- Job: the pivot of a double latch that locks a stair climber's column. It joins two latch plates and lets them turn together.
- Datum: the machine's middle plane.
- Axle: a steel tube, 22 mm outside, running across the column. It can turn by itself, and the latch must turn freely on it, by 14 degrees.
- Latch plates: 5 mm steel, from 20 to 25 mm either side of the middle, to be welded on square to the axle.
- Next to them: the arms of a foot pedal, whose inner faces are 26 mm either side of the middle and which move separately.
- Load: 1.23 kN across the axle, shared by both plates.
- Open to damp and dust, seldom greased.
- One per machine, 600 machines a year.

Two plates turning on their own 5 mm edges would wear and could twist apart. A common hub gives them one long bearing: 1.23 kN on 22 × 51 mm is only 1.1 MPa, so plain steel on steel will do without a bush.

It is a piece of mild steel tube, faced and drilled on the lathe, and zinc-plated after welding. The bore is 22.25 mm, a quarter of a millimetre over the axle. The outside is 28 mm; the wall of nearly 3 mm gives the plates' welds enough metal.

The length is 51 mm. It stands 0.5 mm beyond each plate and stops 0.5 mm short of each pedal arm, so latch and pedal don't drag on each other. The plates are welded to it on their inner faces only, which are 40 mm apart: outside, the pedal arms are 1 mm away, and a 3 mm bead would rub on them.

The part in CadQuery (millimetres):

```python
"""Catch hub; z runs along the axle from one end, which lies 25.5 from the machine's middle plane."""

import cadquery as cq

TUBE_D = 22
PEDAL_ARM_Y = 26

CATCH_HUB_D = 28

result = (
    cq.Workplane("XY")
    .circle(CATCH_HUB_D / 2)
    .circle((TUBE_D + 0.25) / 2)
    .extrude(2 * PEDAL_ARM_Y - 1)
)
```
